One of two gripper fingers on a small indoor arm, 300 a year, it turns on an M3 screw from 3.4° past shut to 70° open and moves the right finger, whose pivot is 18 mm away with nine-tooth gearing of module 2 and 25° pressure angle. Seen shut, from the pivot at the finger's underside, the gripper's deck lies 4.4 mm above and ends 33.7 mm forward. The round collar of its servo, 11.6 mm across and centred 17.9 mm forward and 9 mm inwards, hangs 3.9 mm below the deck, beside the finger. A foam pad 13 × 10 × 3 mm, centred 42.5 mm forward and 3.5 mm up, must have its face 9 mm inwards. A drive gear below brings up to 0.215 N m through two six-sided pins, 2.6 mm across corners and 2 mm high, at 4.8 mm forward and at 4.4 mm back and 0.6 mm inwards, and through a key on the outer flank; a blocked arm can push the tip up with 6 N.

Finger and gear root are one flat PLA print, solid, jaw up, so the teeth and the arm share the same layers. Nine teeth at module 2 match the right finger at 18 mm centres, and four of them are enough for 73° of travel.

The finger is 3.8 mm thick, with a 0.4 mm raised face round the pivot. Only that face rubs on the deck, with 0.2 mm of play. The arm is about 6.7 mm wide and 49 mm long. The worst place for the 6 N push is the front pin seat: 6 × 44 mm on about 15 mm³, with the seat's width left out, gives 18 MPa.

The pin seats are drilled 2.5 mm, so the pins' corners crush as they are pressed in and leave no backlash. The outer flank is straight, for the key to bear on. The jaw rises to 7.8 mm, to back the pad over most of its height.

The model, in CadQuery:

```python
"""Left finger."""

import math
import cadquery as cq

SEAT_PLAY = 0.2  # where a piece is located, or bears on a thrust face
PIVOT_HOLE = 3.2  # in the link that turns on an M3 screw
LEAD_IN = 0.3
MODULE, PRESSURE_ANGLE, ADDENDUM, DEDENDUM, BACKLASH = 2, 25, 0.9, 1.15, 0.2
ROOT_FILLET = 0.5
FINGER_TEETH = 9
FINGER_Y = MODULE * FINGER_TEETH / 2
FINGER_T, FINGER_BOSS_H, FINGER_BOSS_R = 3.8, 0.4, 5.5
FINGER_L, FINGER_BACK, FINGER_BELLY, FINGER_RAKE = 49, 3.7, -3, 3.5
FINGER_KNEE, FINGER_KNEE_R, FINGER_CROOK, FINGER_CROOK_R = 36, 12, 36, 5
LEFT_TOOTH, SECTOR_TEETH = 187, 4  # first tooth of the left finger, jaws shut
PAD_T = 3
JAW_FACE = PAD_T - FINGER_Y
JAW_L, JAW_T, JAW_H, JAW_TIP, JAW_NOSE = 12, 2.6, 7.8, 1, 2
GEAR_PINS = ((4.8, 0), (-4.4, -0.6))
GEAR_PIN_H = 2
GEAR_PIN_HOLE = 2.5


def polar(radius, angle):
    return radius * math.cos(math.radians(angle)), radius * math.sin(math.radians(angle))


def gear_sector(teeth, first, count, thickness):
    """Root circle of an involute gear with count of its teeth, anticlockwise from the angle first."""
    pitch = MODULE * teeth / 2
    base, root, tip = pitch * math.cos(math.radians(PRESSURE_ANGLE)), pitch - DEDENDUM * MODULE, pitch + ADDENDUM * MODULE

    def roll(radius):
        angle = math.acos(base / radius)
        return math.tan(angle) - angle

    at_base = (math.pi * MODULE - BACKLASH) / 4 / pitch + roll(pitch)
    radii = [base + (tip - base) * k / 5 for k in range(6)]
    upper = [polar(r, math.degrees(at_base - roll(r))) for r in radii]
    lower = [(x, -y) for x, y in upper]
    tooth = (
        cq.Workplane("XY")
        .moveTo(root / 2, lower[0][1])
        .lineTo(*lower[0])
        .spline(lower[1:], includeCurrent=True)
        .threePointArc((tip, 0), upper[-1])
        .spline(upper[-2::-1], includeCurrent=True)
        .lineTo(root / 2, upper[0][1])
        .close()
        .extrude(thickness)
    )
    gear = cq.Workplane("XY").circle(root).extrude(thickness)
    for k in range(count):
        gear = gear.union(tooth.rotate((0, 0, 0), (0, 0, 1), 360 * k / teeth))
    gear = (
        gear.edges("|Z")
        .filter(lambda e: math.hypot(e.Center().x, e.Center().y) < root + 0.01)
        .fillet(ROOT_FILLET)
    )
    return gear.rotate((0, 0, 0), (0, 0, 1), first)


def finger_back(x):
    """The outer flank of the left finger, which the driven gear's key bears on."""
    return FINGER_BACK + x * math.tan(math.radians(FINGER_RAKE))


rise = finger_back(FINGER_CROOK) - FINGER_BACK
jaw_root = FINGER_L - JAW_L

# the room round the pivot that lies outside the outer flank
past_finger_back = (
    cq.Workplane("XY")
    .polyline([(-FINGER_Y, finger_back(-FINGER_Y)), (FINGER_Y, finger_back(FINGER_Y)), (FINGER_Y, FINGER_Y), (-FINGER_Y, FINGER_Y)])
    .close()
    .extrude(FINGER_T + FINGER_BOSS_H)
)

finger = (
    cq.Workplane("XY")
    .polyline([
        (0, FINGER_BELLY),
        (FINGER_CROOK, FINGER_BELLY + rise),
        (jaw_root, JAW_FACE),
        (FINGER_L, JAW_FACE),
        (FINGER_L, JAW_FACE + JAW_TIP),
        (FINGER_KNEE, finger_back(FINGER_KNEE)),
        (0, FINGER_BACK),
    ])
    .close()
    .extrude(FINGER_T)
    .edges(cq.selectors.NearestToPointSelector((FINGER_CROOK, FINGER_BELLY + rise, FINGER_T / 2)))
    .fillet(FINGER_CROOK_R)
    .edges(cq.selectors.NearestToPointSelector((FINGER_KNEE, finger_back(FINGER_KNEE), FINGER_T / 2)))
    .fillet(FINGER_KNEE_R)
)

# thrust face under the deck
boss = cq.Workplane("XY", origin=(0, 0, FINGER_T)).circle(FINGER_BOSS_R).extrude(FINGER_BOSS_H)

# jaw
jaw = (
    cq.Workplane("XY")
    .polyline([
        (jaw_root, JAW_FACE),
        (FINGER_L, JAW_FACE),
        (FINGER_L, JAW_FACE + JAW_TIP),
        (FINGER_L - JAW_NOSE, JAW_FACE + JAW_T),
        (jaw_root, JAW_FACE + JAW_T),
    ])
    .close()
    .extrude(JAW_H)
)

pin_holes = cq.Workplane("XY").pushPoints(GEAR_PINS).circle(GEAR_PIN_HOLE / 2).extrude(GEAR_PIN_H + SEAT_PLAY)
pivot_hole = cq.Workplane("XY").circle(PIVOT_HOLE / 2).extrude(FINGER_T + FINGER_BOSS_H)

result = (
    gear_sector(FINGER_TEETH, LEFT_TOOTH, SECTOR_TEETH, FINGER_T)
    .union(boss)
    .cut(past_finger_back)
    .union(finger)
    .union(jaw)
    .cut(pin_holes)
    .cut(pivot_hole)
    .edges("%CIRCLE")
    .filter(lambda e: abs(e.radius() - PIVOT_HOLE / 2) < 0.01)
    .chamfer(LEAD_IN)
)
```
